Between the plywood belly plate of a light unmanned aeroplane and its sprung nose leg there is a 6 mm gap to fill. The leg is a metal strip 20 mm wide; measured forward from its rear end, two M4 bolts pass up through it into the plate at 8 and 33 mm, and it starts to bend downwards at 66.8 mm. In a hard landing the wheel pushes up with 250 N at 136 mm, and the leg levers itself against whatever fills the gap. The place is open to grass, dust and sun. One aircraft needs one, so 100 a year.

The landing decides the length. With the front bolt holding the leg up at 33 mm, a bearing edge at 66 mm takes 250 N × 103/33 = 780 N. Loose spacers round the bolts would leave the strip unsupported from there on and lengthen its lever from 70 to about 100 mm. So I fill the whole flat, 66 mm long and as wide as the leg, and stop just short of the bend, where the strip leaves the pad.

Spread over the first 10 mm, 780 N is about 4 MPa, which plywood can bear across its face. It also bonds well to the plate above. Six-millimetre sheet fills the gap in one layer, and the laser cuts outline and holes together.

The bolt holes are 4.5 mm for clearance and the corners have a 2 mm radius. Paint protects the outside, while the top stays bare for glue.

CAD program (CadQuery, mm):

```python
"""Leg pad. Stands the nose leg off the belly.

Y runs aft, and the leg's rear end is at Y = -29. Z = 0 is the face that lies on the leg.
"""

import cadquery as cq

THICK_PLY = 6
M4_CLEAR = 4.5
NOSE_BOLTS_Y = (-62, -37)
NOSE_LEG_WIDTH = 20
NOSE_LEG_REAR = -29
LEG_PAD_FRONT = -95

result = (
    cq.Workplane("XY")
    .box(NOSE_LEG_WIDTH, NOSE_LEG_REAR - LEG_PAD_FRONT, THICK_PLY, centered=(True, False, False))
    .translate((0, LEG_PAD_FRONT, 0))
    .edges("|Z")
    .fillet(2)
    .cut(
        cq.Workplane("XY")
        .pushPoints([(0, y) for y in NOSE_BOLTS_Y])
        .circle(M4_CLEAR / 2)
        .extrude(THICK_PLY)
    )
)
```
